A rail robot's drive wheels sit on arms that swing about vertical pins. The deck holds each pin's lower end; this part holds the upper end.

Datum: the pin's axis at the deck's top face, z up, y toward the rail.
- Pin: 12 mm diameter, its head's underside at z = 74.
- Arm: a 44 mm boss from z = 1 to 63 with its bushes. It swings 13° each way and leaves toward -x on one side of the robot, +x on the other. One part must serve both.
- Rail flange: in bends, dips and crests its edge comes as near as y = 32.5, between z = 42 and 68.
- A roller occupies the space beyond y = 61.
- Deck: 10 mm aluminium, free to be drilled and tapped.

Worst load, near z = 68: 2.4 kN away from the rail with 0.9 kN along it. Dust and drips. 200 a year.

The arm leaves toward -x on one side of the robot and +x on the other, so a part for both can stand at neither. I hold the pin's top from the rail side. That gives a Z shape: a foot on the deck toward the rail, a wall at y = 23, just clear of the boss, and a 10 mm top plate that reaches back over the boss, with a reamed 12 mm hole. It is symmetrical in x, so it fits both sides.

The flange would strike a full 10 mm wall, so above z = 42 the wall is cut back to y = 29. The 6 mm left is the weak section: 2,400 x 22.5 / (40 x 6² / 6) = 225 MPa. That is about the yield of 6061, so I use 42CrMo4, bought quenched and tempered, milled from above and below, and painted.

The load tips the part about its heel. Two M8 screws at y = 52 have a 29 mm lever and carry 2,400 x 68.5 / 29 = 5.7 kN together. Two dowel holes under the wall fix its place. The inside corners that face the rail have 4 mm radii.

The part in CadQuery (millimetres):

```python
"""Pivot bracket."""

import cadquery as cq

PIVOT_D = 12
BRACKET_W, BRACKET_TOP, BRACKET_UNDER = 40, 73.5, 63.5
BRACKET_WALL, BRACKET_TOE, BRACKET_FOOT, BRACKET_ROOT = (23, 33), 60, 10, 4  # from the pivot toward the rail
BRACKET_WAIST = (29, 42)  # y and z of the recess that the flange sweeps through in a bend
CLEAR = {2: 2.4, 3: 3.4, 4: 4.5, 5: 5.5, 6: 6.6, 8: 9, 10: 11}


def top(z):
    """A face that looks up; points are x, y."""
    return cq.Workplane("XY", origin=(0, 0, z))


def under(z):
    """A face that looks down; points are x, -y."""
    return cq.Workplane(cq.Plane((0, 0, z), (1, 0, 0), (0, 0, -1)))


def flipped(points):
    return [(x, -y) for x, y in points]


def paired(x, y):
    return [(-x, y), (x, y)]


BRACKET_SCREWS, BRACKET_DOWELS = paired(12, BRACKET_TOE - 8), paired(12, sum(BRACKET_WALL) / 2)


def make_pivot_bracket():
    bracket = (
        cq.Workplane("YZ")
        .polyline(
            [
                (BRACKET_WALL[0], 0),
                (BRACKET_TOE, 0),
                (BRACKET_TOE, BRACKET_FOOT),
                (BRACKET_WALL[1], BRACKET_FOOT),
                (BRACKET_WALL[1], BRACKET_TOP),
                (-14, BRACKET_TOP),
                (-14, BRACKET_UNDER),
                (BRACKET_WALL[0], BRACKET_UNDER),
            ]
        )
        .close()
        .extrude(BRACKET_W / 2, both=True)
    )
    bracket = (
        bracket.edges("|X")
        .edges(cq.selectors.NearestToPointSelector((0, BRACKET_WALL[1], BRACKET_FOOT)))
        .fillet(BRACKET_ROOT)
    )
    bracket = bracket.edges("|Z and <Y").fillet(12)

    waist = (
        cq.Workplane("XY")
        .box(2 * BRACKET_W, BRACKET_TOE, BRACKET_TOP, centered=(True, False, False))
        .edges("|X")
        .fillet(BRACKET_ROOT)
        .translate((0, *BRACKET_WAIST))
    )
    bracket = bracket.cut(waist)

    bracket = bracket.copyWorkplane(top(BRACKET_FOOT)).pushPoints(BRACKET_SCREWS).hole(CLEAR[8], BRACKET_FOOT)
    # Holes that slip onto 5 mm dowels.
    bracket = bracket.copyWorkplane(under(0)).pushPoints(flipped(BRACKET_DOWELS)).cskHole(5.1, 6, 90, depth=8)
    bracket = (
        bracket.copyWorkplane(top(BRACKET_TOP))
        .pushPoints([(0, 0)])
        .cskHole(PIVOT_D, PIVOT_D + 0.8, 90, depth=BRACKET_TOP - BRACKET_UNDER)
    )
    return bracket


result = make_pivot_bracket()
```
